A control cabinet's door is a shallow pan that closes over the front. Three small anchor points on the cabinet hold it shut by screws; this is one of them, 900 a year.

Distances are from the cabinet's front face, and inward from its top (or bottom) outer face.

- The pan's rim is 1.5 mm thick, flush with the outer face, and reaches from 2 to 28 mm in front of the cabinet. The pan's front wall begins at 26.5 mm.
- An M5 screw passes through the rim, 13 mm in front of the cabinet.
- The part stands on a 1.5 mm steel lip, 16 mm high.
- The door's seal has a gap 31 mm wide here.
- The rim must slide over the part after painting.
- Pull on the door: 150 N at each point.

A flat tab on the cabinet's front lip, under the door's rim, is all that is needed. It is laser-cut from S235 plate, tapped M5 and welded on.

Thickness comes from the thread. 5 mm gives six turns of M5, where the 1.5 mm cabinet sheet would hold fewer than two. Strength is no issue: even pulling across the tab, 150 N at 13 mm gives 150·13/(30·5²/6) = 16 N/mm².

The tab is 30 mm wide, so it fits the gap in the seal. At 22 mm long it stops 4.5 mm short of the door's front wall. Its upper face lies 2.7 mm below the cabinet's outer face, which leaves 1.2 mm under the rim for paint and for a door that hangs slightly off. The two front corners are rounded to 4 mm, so the gap in the seal finds its way over them.

The model, in CadQuery:

```python
"""Door tab at the cabinet's top. The cabinet's front face lies at y = -832, with the door toward -y, and its top outer face at z = 300."""

import cadquery as cq

CAB_Y0 = -832
CAB_H = 600
CAB_T = 1.5
DOOR_TAB = (30, 22, 5)
DOOR_TAB_PLAY = 1.2
DOOR_SCREW = (5, CAB_Y0 - 13)  # diameter, y

(wide, long, t), top = DOOR_TAB, CAB_H / 2 - CAB_T - DOOR_TAB_PLAY
d, screw_y = DOOR_SCREW

tab = (
    cq.Workplane("XY", origin=(0, CAB_Y0 - long, top - t))
    .box(wide, long, t, centered=(True, False, False))
    .edges("|Z and <Y")
    .fillet(4)
    .faces(">Z")
    .workplane(origin=(0, screw_y, top))
    .hole(d)
)

result = tab
```
